Short shaft that passes the drive from a belt pulley to the brush roller of a robot cleaner. 150,000 a year.

From the roller-side face of the bearing:
- Bearing 5 × 11 × 5, pressed on, reaching 5 mm outboard. Its inner ring is 6.9 mm across at the face.
- Acetal pulley outboard of the bearing, with a 4.46 mm bore, 5 mm long. It must not slip.
- The roller's end has a square socket, 4.8 mm deep, which tapers from 6.92 mm wide at its mouth to 6.75 mm at its floor. The mouth is 2.5 mm inboard. The owner pulls the roller off for cleaning, tilting it by 9 degrees.
- A fixed wall with a 9 mm hole lies between bearing and roller.

Load: 0.15 N m when the brush jams, and 14 N of belt pull. 1,400 rpm, with hair about.

A shaft with a square end could be milled from bar, but at this number I want it formed. Collar and square are cold-headed from wire in one blow, and only the bearing's journal is ground. Nickel keeps rust off.

The square is 6.5 mm across, 0.25 mm less than its socket's floor, and only 2.5 mm long. Short and loose, it lets the roller tilt out by hand: at 9 degrees it spans 6.5 × cos 9° + 2.5 × sin 9° = 6.81 mm, and the tapered socket is at least 6.82 mm wide as far in as the square reaches. A straight socket of 6.75 mm would jam. It sits behind a 2.8 mm collar, which bridges the gap through the wall. The collar is 6.4 mm across, so it shoulders on the inner ring and touches nothing else.

Beyond the 5 mm journal the shaft steps down to 4.5 mm. The knurl there grips the pulley, and its crests of 4.7 mm still pass through the bearing at assembly. This is the weakest section: 16 × 150 / (π × 4.5³) = 8 MPa of shear at a jam, far below what soft steel carries.

The model, in OpenSCAD:

```openscad
// Roller shaft. The knurl on its 4.5 end, 4.7 across the crests, is not modelled.

$fn = 96;

KNURLED_D = 4.5;
STEP_L = 0.5;
ROLLER_BEARING = [5, 11, 5];
DRIVE_SQUARE = 6.5;
DRIVE_HEAD = 2.5;
DRIVE_COLLAR = [6.4, 2.8];
DRIVE_SHANK = 10;
eps = 0.01;

// The half section of a shaft's knurled end, up to its journal.
function stepped_end(tip, step, journal) =
    let (r = KNURLED_D / 2)
    [[0, tip], [r - 0.4, tip], [r, tip + 0.6], [r, step], [journal / 2, step + STEP_L]];

function roller_shaft_profile(journal = ROLLER_BEARING[0]) =
    let (collar = DRIVE_COLLAR[0], top = DRIVE_COLLAR[1] + eps)
    concat(
        stepped_end(-DRIVE_SHANK, -ROLLER_BEARING[2], journal),
        [[journal / 2, 0], [collar / 2, 0], [collar / 2, top], [0, top]]
    );

high = DRIVE_COLLAR[1];

union() {
    rotate_extrude()
        polygon(roller_shaft_profile());

    translate([0, 0, high])
        linear_extrude(DRIVE_HEAD)
            square(DRIVE_SQUARE, center = true);
}
```
